A floor-measuring trolley keeps its instruments in a sealed tube, 120.65 mm outside; this cap closes the rear end and holds the rear carriage. From the tube's end the bore is 114.7 mm for 11 mm, then a 113.6 mm seal seat runs from 12 to 19 mm, and six radial M4 screws enter at 7 mm, every 60 degrees from straight up. The carriage's foot covers 19 mm to each side of the axis, from 20 mm below to 29 mm above; it has M6 threads 11 mm to each side, at 5 mm below and 20 mm above, and 5 mm dowels on the centre line at 13 mm below and 22 mm above. An instrument tray seats inside, 33 mm below the axis, with M5 threads 25 mm and 4 mm dowels 12 mm to each side. The cap also takes two panel sockets (M10 x 0.75), two M12 x 1.5 glands, a 12 mm switch and a 12.7 mm stick-on vent. The wheels push up with 180 N, 118 mm behind it. IP54; 20 a year.

Every lead into the tube passes through this floor, and so do the screws of tray and carriage, so each hole needs its own seal. The cap is turned from 6061 on both sides, then drilled and milled.

The floor is 6 mm thick, enough for the glands to screw straight into it. At the two sockets an 18 mm recess thins it to 3 mm, and their nuts sit in it. Sockets, glands and switch stand beside and above the carriage's foot and seal on gaskets. The screws for tray and carriage get sealing washers, the dowels are pressed in, and the membrane covers the vent's 5.5 mm hole.

The wheels' 180 N at 118 mm is 21 N m. It opens the foot's lower edge, and the lower M6 pair, 34 mm from the upper edge, holds it with about 0.3 kN a screw.

Round the rim, an O-ring of 110 x 2 is squeezed by a fifth. It sits further in than the M4 screws, whose threads end blind in six bosses.

The part in build123d (millimetres):

```python
"""Rear cap. Every hole in its floor is shut: by a pressed dowel, a sealing washer, a gasket or the vent.
Origin: the middle of its outer face; z points into the tube, y up. The tube's end lies at z = 2.5."""

from build123d import *

AXIS_Z = 106  # the body's axis above the floor
PITCH = {3: 0.5, 4: 0.7, 5: 0.8, 6: 1, 8: 1.25}
CORE = {3: 2.5, 4: 3.3, 5: 4.2, 6: 5, 8: 6.8}
CLEAR = {3: 3.4, 4: 4.5, 5: 5.5, 6: 6.6, 8: 9}
LEAD = 0.4  # lead-in of bores and shaft ends
PRESS = 0.02  # a dowel's or bearing's seat is so much under size, and a dowel's sliding hole so much over
DOWEL_D = 5
TUBE_D = 120.65
FLANGE_T, CAP_L, CAP_FLOOR, CAP_BORE = 2.5, 21, 6, 101
PILOT_BORE, PILOT_END, PILOT_PLAY = 114.7, 13, 0.06  # the tube's ends are faced and bored; the O-rings pass the screw holes in this bore without touching
SEAL_SEAT = 113.6
SEAL_PLAY = 0.2
CAP_SPIGOT, CAP_LAND = PILOT_BORE - PILOT_PLAY, SEAL_SEAT - SEAL_PLAY
CAP_SCREW_AT, CAP_SCREW_ANGLES, CAP_SCREW_DEPTH = 9.5, range(30, 360, 60), 8
CAP_BOSS_CIRCLE, CAP_BOSS_D = 88, 11  # the bosses' tips
SEAL_GROOVE_D = 110.4
SEAL_GROOVE_W = 2.65
SEAL_AT = 15
SOCKET_AT = [(side * 37, 7) for side in (-1, 1)]
GLAND_AT = [(30, 28), (10, 40)]
SWITCH_AT = (-28, 29)
SWITCH_HOLE = 12.2
VENT_AT = (-36, -12)
GLAND_THREAD = (12, 1.5)
SOCKET_HOLE = 10.2
SOCKET_PANEL = 3
SOCKET_RECESS = 18
TRAY_Z = 78
TRAY_T = 10
TRAY_SCREW_Y, TRAY_DOWEL_Y, PIN_D = 25, 12, 4
SPINE_SCREWS = [(a * 11, z) for a in (-1, 1) for z in (-5, 20)]
SPINE_DOWELS = [(0, -13), (0, 22)]
DOWN = (Align.CENTER, Align.CENTER, Align.MAX)
X = Vector(1, 0, 0)


def at(origin, z, x=None):
    """A place whose own z points the given way."""
    return Plane(origin, x_dir=x, z_dir=z).location


def hole(d, depth, lead=0):
    """A plain hole down from each current place, with a lead-in."""
    Cylinder(d / 2, depth, align=DOWN, mode=Mode.SUBTRACT)
    if lead:
        Cone(d / 2, d / 2 + lead, lead, align=DOWN, mode=Mode.SUBTRACT)


def tapped(m, depth):
    """A blind tapped hole, drilled three pitches deeper than its thread."""
    hole(m, depth)
    hole(CORE[m], depth + 3 * PITCH[m])


def half_section(*corners):
    """Half of a turned piece's section, from its corners (diameter, z); a third figure is that corner's chamfer."""
    with BuildSketch(Plane.XZ) as section:
        Polygon(*[(c[0] / 2, c[1]) for c in corners], align=None)
        for c in corners:
            if len(c) > 2:
                chamfer(section.vertices().sort_by_distance((c[0] / 2, c[1], 0))[0], c[2])
    return section.sketch


def cap_screws(d, z=CAP_SCREW_AT):
    """Where an end cap's radial screws cross the diameter, pointing out."""
    return [Rot(0, 0, angle) * at((d / 2, 0, z), X) for angle in CAP_SCREW_ANGLES]


def cap_blank():
    """Flange, pilot, seal groove, recess and the seats of the tray's dowels: the same at both ends of the tube. The six radial threads end blind in bosses, so that none passes the seal by."""
    seal_end = SEAL_AT + SEAL_GROOVE_W
    with BuildPart() as cap:
        revolve(half_section((0, 0), (TUBE_D, 0, 0.5), (TUBE_D, FLANGE_T), (CAP_SPIGOT, FLANGE_T), (CAP_SPIGOT, PILOT_END, LEAD), (CAP_LAND, PILOT_END), (CAP_LAND, SEAL_AT), (SEAL_GROOVE_D, SEAL_AT),
                             (SEAL_GROOVE_D, seal_end), (CAP_LAND, seal_end), (CAP_LAND, CAP_L, 1), (0, CAP_L)), Axis.Z)
        with BuildSketch(Plane.XY.offset(CAP_FLOOR)) as recess:
            Circle(CAP_BORE / 2)
            with PolarLocations((CAP_BOSS_CIRCLE + CAP_BOSS_D) / 2, len(CAP_SCREW_ANGLES), CAP_SCREW_ANGLES[0]):
                Circle(CAP_BOSS_D / 2, mode=Mode.SUBTRACT)
            fillet([v for v in recess.vertices() if abs(v.Y) > 1], 4.2)
        extrude(amount=CAP_L, mode=Mode.SUBTRACT)
        with Locations(*cap_screws(CAP_SPIGOT)):
            tapped(4, CAP_SCREW_DEPTH)
        with Locations(*[(side * TRAY_DOWEL_Y, TRAY_Z - TRAY_T / 2 - AXIS_Z, CAP_FLOOR) for side in (-1, 1)]):
            hole(PIN_D - PRESS, CAP_FLOOR)
    return cap.part


tray = TRAY_Z - TRAY_T / 2 - AXIS_Z
with BuildPart() as cap:
    add(cap_blank())
    for d, spots in ((CLEAR[6], SPINE_SCREWS), (CLEAR[5], [VENT_AT, *[(side * TRAY_SCREW_Y, tray) for side in (-1, 1)]]), (DOWEL_D - PRESS, SPINE_DOWELS),
                     (SOCKET_HOLE, SOCKET_AT), (GLAND_THREAD[0], GLAND_AT), (SWITCH_HOLE, [SWITCH_AT])):
        with Locations(*[(a, b, CAP_FLOOR) for a, b in spots]):
            hole(d, CAP_FLOOR)
    with Locations(*[(a, b, CAP_FLOOR) for a, b in SOCKET_AT]):
        hole(SOCKET_RECESS, CAP_FLOOR - SOCKET_PANEL)

result = cap.part
```
